Link a crank pin to the top of a swinging leg in a child's walking robot. Both joints are M3 screws, 85 mm apart, and both move all the time the toy walks, at about one crank turn a second. The link pushes and pulls with about 3 N in normal use and about 9 N when somebody holds the leg and the motor stalls. Other links work in the next layers, so there is 3.2 mm of room along the screws. The toy is used indoors, its linkage is meant to be seen, and the colour should be bright. Each toy has four, or 6,000 a year.

Only the 85 mm between the holes matters to the motion, and laser cutting holds that well. The 3.2 mm of room suits 3 mm sheet, so the link is a plain bar of red-faced MDF, 110 mm long and 17 mm wide, with rounded ends.

The holes are 3.3 mm and run directly on the M3 screws. At 9 N the pressure is 9 / (3 × 3) = 1 MPa, which slow-turning board can carry, though it will wear before the screw does. Each end reaches 12.5 mm past its hole's centre, so there is almost 11 mm of board to resist tearing out.

In compression a thin bar could buckle sideways. With a stiffness of about 2,500 MPa, the limit is π² × 2,500 × 38 / 85² = 130 N, far above the stall load. The link is the same from either end and either face, so a child can't fit it backwards.

The part in build123d (millimetres):

```python
"""Coupler."""

import math
from build123d import *

BOARD = 3
RUN_HOLE = 3.3
COUPLER_SPAN, COUPLER_WIDTH, COUPLER_END, COUPLER_RADIUS = 85, 17, 12.5, 8.6


def strip(start, end, width, radius):
    """A bar along x from start to end, each end closed by an arc."""
    rise = radius - math.sqrt(radius**2 - width**2 / 4)
    with BuildSketch(mode=Mode.PRIVATE) as bar:
        with BuildLine():
            nose = ThreePointArc((end - rise, -width / 2), (end, 0), (end - rise, width / 2))
            tail = ThreePointArc((start + rise, width / 2), (start, 0), (start + rise, -width / 2))
            Line(nose @ 1, tail @ 0)
            Line(tail @ 1, nose @ 0)
        make_face()
    return bar.sketch


with BuildPart() as coupler:
    with BuildSketch():
        add(strip(-COUPLER_END, COUPLER_SPAN + COUPLER_END, COUPLER_WIDTH, COUPLER_RADIUS))
        with Locations((0, 0), (COUPLER_SPAN, 0)):
            Circle(RUN_HOLE / 2, mode=Mode.SUBTRACT)
    extrude(amount=BOARD)

result = coupler.part
```
